Between the roof of a vacuum pump's body and the steel yoke that carries its magnets stand two posts, 60 mm apart. The yoke must lift off for a 400 °C bake; the posts stay on the body.

Measured from the roof's top face:

- The 304L roof has a round seat for each post, 8 mm across and 1.5 mm deep. The roof is 4 mm thick over a strip 17 mm wide, centred on the posts, and only 2 mm beyond it.
- The yoke's flat underside lies 35.5 mm up. An M6 countersunk screw comes down through it and reaches 13.1 mm below that face.
- Magnet covers stand 20 mm from the post's axis on two sides.

The frame holds the yoke, so body and tee (at most 3.8 kg) hang from the posts, with the tee's 1.1 kg 187.5 mm from their midpoint. The worse-loaded post sees 3.8 × 9.81 / 2 + 1.1 × 9.81 × 187.5 / 60 = 52 N of pull; allow 60 N with the inlet flange. Yearly need: 600.

A pull of 60 N is small, so the screw, the roof and the bake set the sizes. I turn the post from 14 mm 304L bar. It welds to the roof, expands with it and needs no coating that the bake would spoil.

At 14 mm the foot stands wholly on the roof's 4 mm strip, with 1.5 mm to spare on each side. The same diameter leaves 4 mm of steel round the M6 thread.

The body is 35.5 mm long, the distance from roof to yoke. Below it a spigot of 7.9 mm centres the post in its 8 mm seat for welding. The spigot is 1.2 mm long in a seat 1.5 mm deep, so the post rests on its broad shoulder and not on the spigot's end.

The top is tapped M6 for 15 mm, 1.9 mm deeper than the screw reaches, so the screw clamps the yoke before it runs out of thread. The drill goes to 19 mm. A 0.5 mm chamfer breaks the top edge.

The part in CadQuery (millimetres):

```python
"""Yoke post, upright: z = 0 is its top face, under the yoke; the roof's top face lies at z = -35.5."""

from math import radians, tan
import cadquery as cq

BOLT_D = 6
ROOF_Z = 117.5
YOKE_T = 12
YOKE_TOP = 165
POST_D, POST_THREAD, POST_DRILLED = 14, 15, 19
PILOT_D = 8
PILOT_PLAY = 0.1
SPIGOT_D, SPIGOT_L = PILOT_D - PILOT_PLAY, 1.2
POST_H = YOKE_TOP - YOKE_T - ROOF_Z
EDGE = 0.5  # small chamfers
CORE = {3: 2.5, 6: 5, 8: 6.8}  # tap drills


def turned(*profile):
    return cq.Workplane("XZ").polyline(profile).close().revolve(360, (0, 0, 0), (0, 1, 0))


def blind_thread(d, thread, drilled):
    """The room of a tapped hole below z = 0, with the drill's point."""
    r = CORE[d] / 2
    return turned((0, 0), (d / 2, 0), (d / 2, -thread), (r, -thread), (r, r * tan(radians(31)) - drilled), (0, -drilled))


post = (
    cq.Workplane("XY")
    .circle(POST_D / 2)
    .extrude(-POST_H)
    .faces(">Z")
    .edges()
    .chamfer(EDGE)
    .faces("<Z")
    .workplane()
    .circle(SPIGOT_D / 2)
    .extrude(SPIGOT_L)
    .cut(blind_thread(BOLT_D, POST_THREAD, POST_DRILLED))
)

result = post
```
